- Front cover of a spraying drone, and the air inlet for its battery and front inverters: about 0.2 m³/s through a filter mat of 304 × 318 × 12 mm.
- Datum: y aft from the rotor centre, z from the ground.
- Mounts on two metal flanges in one plane, which leans 4° forward at the top and passes through y −519 at z 668. M5 nuts at x ±125, z 668 and 1,028.
- Between z 720 and 900 it must overlap the cage's side sheets, outer faces at x ±204. Their front edge runs from (−414, 680) to (−485, 915), then straight up to z 1,050.
- The hood's lower edge is at z 1,055.
- Rain, sun, dust, stones. 10 a year, with a cheap tool.

A shallow box with an open back suits vacuum forming: one simple tool, and 2.5 mm ASA for the sunlight. Its walls lean 3° or more so that it comes off the tool, and its edges are rounded so that the sheet doesn't tear.

- The face is 444 mm tall and leans with the flanges. The sides slope outward behind it, then run back past the side sheets, to a depth of 105 mm.
- Above 308 mm up the face, the sides are cut to 47 mm deep, because there the side sheets come further forward.
- Eight routed windows open about 73,000 mm². At 0.2 m³/s the air enters at 2.7 m/s. In hover, rain drops over 1 mm fall faster than that and mostly pass by; finer drops, and rain in forward flight, reach the mat and can get through it. The fans and inverters behind it are sealed to IP67 or better. The battery modules, camera, headlamps, radio, satellite receivers and signal board, which the same air can reach, have no such rating: their designers are asked to seal them to IP67 too, and until that is done the drone mustn't fly in rain. The 11 and 12 mm bars between the windows hold the mat and stop larger stones.
- Four 6.6 mm holes for M5 screws let the plastic grow in the heat.
- Soft closed-cell foam, glued to the nose, keeps air from getting round the mat. Without it, the sides stand 6 to 11 mm off the side sheets, end 7 to 16 mm ahead of them above z 915, and leave up to 40 mm beside the sheet that carries the lower flange. That is over 10,000 mm², more than an eighth of the windows' area. The foam fills these gaps and the one under the hood's edge, and is cut half as thick again as each gap measures on the drone, so that it still presses when the sides give a little. Above z 915 it stands out behind the sides and butts on the side sheets' front edges. A 5 mm notch in it at each front corner of the floor lets rain out.
- Behind the nose, unfiltered air can still rise between the frame and the hood's sides, which are up to 25 mm apart. The hood's designer is asked to close that gap with foam; until then, the mat doesn't clean all the air.
- The top rises toward the back and ends at z 1,052.7, 2.3 mm under the hood's edge. Forming can be 1 mm out and the screw holes have 0.8 mm of play, 1.8 mm together. A face 2 mm taller would leave only 0.3 mm.

The part in build123d (millimetres):

```python
"""Nose, drawn from the middle of its front face's foot: x to the drone's right, y up the leaning face, z aft. This origin is at y -517, z 604 from the drone's datum."""

import math
from typing import NamedTuple
from build123d import *

CUT = Mode.SUBTRACT
SIDES = (1, -1)
UP = (0, 0, 1)
FRONT = (0, -1, 0)
RIGHT = (-1, 0, 0)
FLIP = Rot(180, 0, 0)


def tan(degrees):
    return math.tan(math.radians(degrees))


def polar(r, degrees):
    return r * math.cos(math.radians(degrees)), r * math.sin(math.radians(degrees))


def grid(xs, ys):
    return [(x, y) for x in xs for y in ys]


def pm(*values):
    return [s * v for v in values for s in SIDES]


CLEAR = {3: 3.4, 4: 4.5, 5: 5.5, 6: 6.6, 8: 9}
CLINCH = {4: (5.4, 7.9, 2), 5: (6.4, 8.7, 2), 6: (8.7, 11, 4)}  # shank, body, height
ARM_ANGLES = (-45, -135, 135, 45)
ARM_Z = 1062
ARM_ROOT = 175
SOCKET_L = 160
SOCKET_W = 112
SOCKET_H = 47
SOCKET_R = ARM_ROOT + SOCKET_L / 2
SOCKET_BOLTS = grid(pm(65), pm(48))
SOCKET_HOLE = 8.5
SOCKET_KEYS = grid((0,), pm(48))
SOCKET_PINS = grid((0,), pm(30))
ROOT_LEAD_Y, ROOT_LEAD_Z = -385, 1085
HOOP_Z = 655
FRONT_HOOP, REAR_HOOP = (-442, -296), (472, 62)  # y at the skid and at the top
SADDLE = (30, 76, 25)
SADDLE_X = 183
SADDLE_BOLTS = pm(29)
SHEET_T, DECK_T = 2, 3
CAGE_X, CAGE_FRONT, CAGE_REAR = 202, -430, 296
FLOOR_Z = HOOP_Z + SADDLE[2]
LOWER_Z, UPPER_Z = ARM_Z - SOCKET_H - DECK_T, ARM_Z + SOCKET_H
DECK_REAR = 505
SKIRT_LIP = 18
SKIRTS = {(-450, -285): (-440, -285), (-112, 112): (-112, 112), (285, 503): (285, 470)}  # each with its lip under the upper deck
SKIRT_RELIEF_W, SKIRT_RELIEF_R, SKIRT_RELIEF_DEPTHS = 11, 5, (10, 25)  # round-ended slots in the lower deck, where a middle and an outer skirt end beside a socket
LIP_SCREWS = (-428, -392, -328, -297, -100, -50, 0, 50, 100, 297, 334, 366, 432, 458)
SKIRT_SCREWS, SKIRT_SCREW_Z = (-426, -366, -302, -96, -56, 56, 96, 302, 330, 358), 1036
WEB_Y = 78
WEB_SCREW_IN = 13
WEB_SCREWS = pm(29, 87, 145)
FLOOR_SCREWS = (-360, -296, -178, -58, 62, 200, 255)
FLOOR_SCREW_Z = 695
BULKHEAD_SCREW_IN = 13
BULKHEAD_TIES = pm(161, 183)
BULKHEAD_FEET = pm(50, 165)
PILLARS = grid(pm(123), (-400, 280))
RIB_SLOTS = (-178, -58, 62)
RIB_FEET = [y + 24 for y in RIB_SLOTS]
SUMP_Y = -117
SUMP_TOP = (290, 300)
VENT_AT = (0, 185)
VENT_DROP = (316, 440)
LEVEL_AT = (0, 200)
HANGER_X = 135
HANGER_Y = 180
CROSS_PAD_Y, HANGER_REAR_Z = HANGER_Y - 40, 666
HANGER_SCREWS, HANGER_REAR_SCREWS = grid((HANGER_X - 22, HANGER_X), (CROSS_PAD_Y,)), [HANGER_X + x for x in pm(18)]
NOSE_Y, NOSE_Z, NOSE_LEAN, NOSE_H, NOSE_DEPTH, NOSE_WALL = -517, 604, 4, 444, 105, 2.5  # the top ends 2.3 under the hood's edge; the foam round the nose isn't drawn
NOSE_HALF, NOSE_TAPER, NOSE_CHEEK, NOSE_NOTCH = 169, 3, (32, 45), (308, 47)
GRILLE_ROWS, GRILLE_HALF, GRILLE_TAPER, GRILLE_BAR = ((88, 240), (252, 396)), 136, 1.2, 11
NOSE_SCREWS = pm(125)
INLET_AT, STOP_AT, MASTER_AT, CONTROL_SCREWS = (0, 1061), (-66, 1078), (66, 1078), grid(pm(29), pm(29))  # on the right skirt, over the fill coupling
DROP_Y, TAIL_HOLE = 270, (-160, 348)  # where the harness passes the decks
INLET_STUD = (-120, -30)
BAY_SCREWS = (-150, 0, 150)
BAY_SCREW_Y = 493
BAY_SIDE_SCREWS = (1036, 1084)
GROMMET = 14
TAIL_GROMMET = 44


class Unit(NamedTuple):
    """A bought box on a sheet: size, thread, tapped holes in its base, where its copies stand, its sockets (place, way, diameter), through holes, and the height of the foot round these."""

    size: tuple
    thread: int
    holes: list
    places: list
    sockets: dict = {}
    through: list = []
    foot: float = 0


INVERTER_HEAD = (28, 60)
INVERTER = Unit((90, 196, 82), 5, grid(pm(33), pm(80)), [(65, -332), (-65, -332), (-65, 395), (65, 395)], {
    "U": ((0, -98, 32), FRONT, 9), "V": ((0, -98, 42), FRONT, 9), "W": ((0, -98, 52), FRONT, 9), "hall": ((11, -98, 55), FRONT, 7), "lamp": ((-11, -98, 52), FRONT, 7), "earth": ((-11, -98, 38), FRONT, 8),
    "plus": ((12, -98, 10), FRONT, 12), "minus": ((-12, -98, 10), FRONT, 12), "control": ((0, -84, INVERTER_HEAD[1]), UP, 9)}, grid(pm(38), pm(55)), 11)
FRONT_INVERTERS = INVERTER._replace(places=INVERTER.places[:2], holes=[])  # over the tank, so screwed from above
REAR_INVERTERS = INVERTER._replace(places=INVERTER.places[2:], through=[])  # under the contactor box, so screwed from below
HEIGHT_RADAR = Unit((90, 60, 26), 4, [], [(-110, 115)], {"bus": ((0, -30, 16), FRONT, 9)}, grid(pm(32), (0,)), 7)  # no tube stands within 25 degrees of its beam


def block(xs, ys, zs, mode=Mode.ADD):
    with Locations(tuple(min(v) for v in (xs, ys, zs))):
        Box(*(abs(v[1] - v[0]) for v in (xs, ys, zs)), align=Align.MIN, mode=mode)


def bore(points, d, z0, z1, mode=CUT):
    with Locations(*[(*p, (z0 + z1) / 2) for p in points]):
        Cylinder(d / 2, abs(z1 - z0), mode=mode)


def figure(spec):
    """A circle (x, y, d), a rounded rectangle (x, y, w, h, r), or a list of corners (x, y) and (x, y, radius)."""
    with BuildSketch() as s:
        if isinstance(spec, list):
            area = sum(a[0] * b[1] - a[1] * b[0] for a, b in zip(spec, spec[1:] + spec[:1]))
            Polygon(*[p[:2] for p in (spec if area > 0 else spec[::-1])], align=None)
            for p in spec:
                if len(p) > 2:
                    fillet(s.vertices().sort_by_distance(p[:2])[0], p[2])
        else:
            with Locations(spec[:2]):
                Circle(spec[2] / 2) if len(spec) == 3 else RectangleRounded(*spec[2:])
    return s.sketch


def sketch(outline, cuts=(), plane=Plane.XY):
    with BuildSketch(plane) as s:
        add(figure(outline))
        if cuts:
            add([figure(c) for c in cuts], mode=CUT)
    return s.sketch


def symmetric(half):
    return half + [(-p[0], *p[1:]) for p in half[::-1]]


def holes(points, d):
    return [(*p, d) for p in points]


def screw_points(unit, pattern):
    return [(x + u, y + v) for x, y in unit.places for u, v in pattern]


def unit_holes(*units):
    return [h for unit in units for h in holes(screw_points(unit, unit.holes), CLEAR[unit.thread]) + holes(screw_points(unit, unit.through), CLINCH[unit.thread][0])]


class Flange(NamedTuple):
    """Its bend starts at (x, y) and leaves toward heading (0 is +y); a positive angle folds up. Its cuts lie across it and out from the bend's end."""

    x: float
    y: float
    heading: float
    width: float
    angle: float
    length: float
    cuts: list = []
    flanges: list = []

    def start(self):
        return Pos(self.x, self.y) * Rot(0, 0, self.heading)

    def axis_z(self, t):
        return 2 * t if self.angle > 0 else -t

    def end(self, t):
        return self.start() * Pos(0, 0, self.axis_z(t)) * Rot(self.angle, 0, 0) * Pos(0, 0, -self.axis_z(t))

    @property
    def outline(self):
        corner = () if self.flanges else (4,)
        return [(-self.width / 2, 0), (self.width / 2, 0), (self.width / 2, self.length, *corner), (-self.width / 2, self.length, *corner)]


class Sheet(NamedTuple):
    t: float
    outline: object
    cuts: list = []
    flanges: list = []


def bend_start(plane, z, t, way):
    """How far along way a bend with its axis at height z starts, so that its outside lies on the plane."""
    return ((plane.origin - Vector(0, 0, z)).dot(plane.z_dir) - 2 * t) / Vector(way).dot(plane.z_dir)


def flange_seats(place, sheet, flanges, above=0):
    """For each round hole of the flanges, a screw's seat on the bend's outer side, with above of other pieces under its head."""
    return [place * f.end(sheet.t) * (Pos(u, v, -above) * FLIP if f.angle > 0 else Pos(u, v, sheet.t + above)) for f in flanges for u, v, _ in f.cuts]


NOSE = Plane((0, NOSE_Y, NOSE_Z), x_dir=RIGHT, z_dir=(0, *polar(1, NOSE_LEAN)))  # its front face; z runs aft, y up
NOSE_INSIDE = Plane(NOSE.origin + NOSE.z_dir * NOSE_WALL, z_dir=-NOSE.z_dir)
FLOOR_X, FLOOR_REAR, FLOOR_TONGUE = CAGE_X - 2 * DECK_T, CAGE_REAR - 2 * DECK_T, -bend_start(NOSE_INSIDE, FLOOR_Z - DECK_T, DECK_T, FRONT)
FLOOR_MID = (CAGE_FRONT + FLOOR_REAR) / 2 - 2
FLOOR_L = FLOOR_REAR - CAGE_FRONT - 4
SADDLE_POINTS = grid(pm(SADDLE_X), [hoop[1] + y for hoop in (FRONT_HOOP, REAR_HOOP) for y in SADDLE_BOLTS])
FOOT_POINTS = grid(BULKHEAD_FEET, (CAGE_FRONT + BULKHEAD_SCREW_IN, CAGE_REAR - BULKHEAD_SCREW_IN))
TIE_POINTS = grid(BULKHEAD_TIES, (CAGE_FRONT - BULKHEAD_SCREW_IN, CAGE_REAR + BULKHEAD_SCREW_IN))
TANK_FLOOR = Sheet(
    DECK_T,
    symmetric([(150, FLOOR_TONGUE), (150, FLOOR_TONGUE + 20), (FLOOR_X, CAGE_FRONT - 6), (FLOOR_X, FLOOR_REAR)]),
    [(0, SUMP_Y, SUMP_TOP[0] + 4, SUMP_TOP[1] + 4, 20), *holes([(0, 80), LEVEL_AT], 48), *holes(SADDLE_POINTS, CLINCH[6][0]), *holes(HANGER_SCREWS, CLINCH[5][0]), *holes(FOOT_POINTS, CLEAR[5]), *unit_holes(HEIGHT_RADAR)],
    [*[Flange(s * FLOOR_X, FLOOR_MID, -90 * s, FLOOR_L, 90, 18, [(s * (FLOOR_MID - y), FLOOR_SCREW_Z - FLOOR_Z - 2 * DECK_T, CLINCH[5][0]) for y in (*FLOOR_SCREWS, *RIB_FEET)]) for s in SIDES],
     Flange(0, FLOOR_TONGUE, 180, 300, -90 - NOSE_LEAN, 19, [(x, 9, CLINCH[5][0]) for x in NOSE_SCREWS]),
     Flange(0, FLOOR_REAR, 0, 380, -90, 21, [(x, FLOOR_Z - DECK_T - HANGER_REAR_Z, CLINCH[5][0]) for x in HANGER_REAR_SCREWS])],
)
ARMS = [Pos(0, 0, ARM_Z) * Rot(0, 0, a) for a in ARM_ANGLES]
DECK_BOLTS, DECK_SCREWS, DECK_PINS = ([tuple((arm * Pos(SOCKET_R + u, v)).position)[:2] for arm in ARMS for u, v in points] for points in (SOCKET_BOLTS, SOCKET_KEYS, SOCKET_PINS))
WEB_POINTS = grid(WEB_SCREWS, pm(WEB_Y - WEB_SCREW_IN))
EAR_END, EAR_SIDE = (ARM_ROOT + SOCKET_L) * math.sqrt(2), (SOCKET_W / 2 + 4) * math.sqrt(2)  # x + y at the socket's end, x - y at its side


def ears(x):
    """Where a deck's edge at x runs out under or over the front and the rear socket."""
    ear = [(x, x - EAR_SIDE, 3), ((EAR_END + EAR_SIDE) / 2, (EAR_END - EAR_SIDE) / 2, 8), (x, EAR_END - x, 3)]
    return [(u, -v, r) for u, v, r in ear[::-1]] + ear


LOWER_X, LOWER_TONGUE = CAGE_X - 2 * DECK_T, -bend_start(NOSE_INSIDE, LOWER_Z + 2 * DECK_T, DECK_T, FRONT)
VENT_SLOT = symmetric([(30, VENT_AT[1] - 30, 15), (30, DROP_Y + 16, 5), (19, DROP_Y + 16, 3), (19, VENT_DROP[0] + 14, 12)])  # for the vent valve and its hose
BAY_Y, BAY_POINTS = DECK_REAR - SHEET_T, grid(BAY_SCREWS, (BAY_SCREW_Y,))  # the rear bay is open to its full height, so that the inverters draw out
SKIRT_H = UPPER_Z - LOWER_Z - 4 * DECK_T
_, MIDDLE_SKIRT, REAR_SKIRT = SKIRTS
SKIRT_RELIEF_YS = (MIDDLE_SKIRT[1] + SKIRT_RELIEF_W / 2, REAR_SKIRT[0] - SKIRT_RELIEF_W / 2)
SKIRT_RELIEFS = [(*at, 2 * depth, SKIRT_RELIEF_W, SKIRT_RELIEF_R) for y, depth in zip(SKIRT_RELIEF_YS, SKIRT_RELIEF_DEPTHS) for at in grid(pm(LOWER_X), pm(y))]
SKIRT_HOLES = [*holes(grid(SKIRT_SCREWS, (SKIRT_SCREW_Z,)), CLINCH[6][0]), *holes(grid((BAY_SCREW_Y,), BAY_SIDE_SCREWS), CLINCH[5][0]), (ROOT_LEAD_Y, ROOT_LEAD_Z, GROMMET)]
CONTROL_HOLES = [(*INLET_AT, 57), *holes([(INLET_AT[0] + u, INLET_AT[1] + v) for u, v in CONTROL_SCREWS], CLEAR[4]), *holes([STOP_AT, MASTER_AT], 22.5)]


def skirt(side, ends):
    """A side wall of the frame's box, with the lip that the upper deck is screwed to."""
    lip = SKIRTS[ends]
    mid, lip_mid = sum(ends) / 2, sum(lip) / 2
    cuts = [(side * (mid - y), z - LOWER_Z - 2 * DECK_T, d) for y, z, d in SKIRT_HOLES + CONTROL_HOLES * (side < 0) if ends[0] < y < ends[1]]
    nuts = [(side * (lip_mid - y), SKIRT_LIP / 2, CLINCH[5][0]) for y in LIP_SCREWS if lip[0] < y < lip[1]]
    return Flange(side * LOWER_X, mid, -90 * side, ends[1] - ends[0], 90, SKIRT_H, cuts, [Flange(side * (mid - lip_mid), SKIRT_H, 0, lip[1] - lip[0], -90, SKIRT_LIP, nuts)])


LOWER_DECK = Sheet(
    DECK_T,
    symmetric([(165, LOWER_TONGUE), (165, LOWER_TONGUE + 12), (LOWER_X, -495, 8), *[(x, math.copysign(max(abs(y), 119), y), r) for x, y, r in ears(LOWER_X)], (LOWER_X, BAY_Y)]),
    [*holes(DECK_BOLTS + DECK_SCREWS, SOCKET_HOLE), *holes(PILLARS, CLEAR[6]), *holes(WEB_POINTS, CLEAR[5]), *holes(TIE_POINTS + BAY_POINTS, CLINCH[5][0]), (*INLET_STUD, CLINCH[6][0]),
     *unit_holes(FRONT_INVERTERS, REAR_INVERTERS), VENT_SLOT, (*TAIL_HOLE, TAIL_GROMMET), *SKIRT_RELIEFS,
     (0, -478, 300, 76, 20)],  # filtered air from the nose, for the front inverters and the battery
    [*[skirt(s, ends) for s in SIDES for ends in SKIRTS], Flange(0, LOWER_TONGUE, 180, 330, 90 - NOSE_LEAN, 19, [(x, 10.5, CLINCH[5][0]) for x in NOSE_SCREWS])],
)
NOSE_SEATS = flange_seats(Pos(0, 0, LOWER_Z), LOWER_DECK, LOWER_DECK.flanges[-1:], NOSE_WALL) + flange_seats(Pos(0, 0, FLOOR_Z), TANK_FLOOR, TANK_FLOOR.flanges[2:3], NOSE_WALL)
NOSE_HOLES = [tuple(NOSE.to_local_coords(seat.position))[:2] for seat in NOSE_SEATS]


def nose_body(inset, depth):
    cheek, taper = NOSE_CHEEK, tan(NOSE_TAPER)
    walls = [((0, 0, 0), (0, -1, -tan(5))), ((0, NOSE_H, 0), (0, 1, -tan(3)))]
    for s in SIDES:
        walls += [((s * NOSE_HALF, 0, 0), (s, -taper, -cheek[0] / cheek[1])), ((s * (NOSE_HALF + cheek[0]), 0, cheek[1]), (s, -taper, -tan(6)))]
    with BuildPart() as body:
        block(pm(NOSE_H), (-NOSE_H, 2 * NOSE_H), (inset, depth))
        for at, out in walls:
            split(bisect_by=Plane(at, z_dir=out).offset(-inset), keep=Keep.BOTTOM)
        fillet([e for e in body.edges() if e.length > NOSE_H * 0.95 and e.bounding_box().size.Y > NOSE_H / 2 and e.center().Z < depth - 1], 18 - inset)
        fillet([e for e in body.edges() if e.bounding_box().size.Y < NOSE_H / 2 and e.center().Z < depth - 1], 9 - inset)
    return body.part


def grille():
    windows = []
    for (y0, y1), k in grid(GRILLE_ROWS, range(4)):
        edge = lambda y, n, bar: (GRILLE_HALF + GRILLE_BAR / 2 + y * tan(GRILLE_TAPER)) * (n / 2 - 1) + bar * GRILLE_BAR / 2
        windows.append([(edge(y0, k, 1), y0, 6), (edge(y0, k + 1, -1), y0, 6), (edge(y1, k + 1, -1), y1, 6), (edge(y1, k, 1), y1, 6)])
    return windows


with BuildPart() as nose:
    add(nose_body(0, NOSE_DEPTH))
    add(nose_body(NOSE_WALL, NOSE_DEPTH + 5), mode=CUT)
    block(pm(NOSE_H), (NOSE_NOTCH[0], 2 * NOSE_H), (NOSE_NOTCH[1], NOSE_DEPTH), CUT)
    for window in grille():
        extrude(sketch(window), NOSE_WALL, dir=UP, mode=CUT)
    bore(NOSE_HOLES, CLEAR[6], 0, NOSE_WALL)

result = nose.part
```
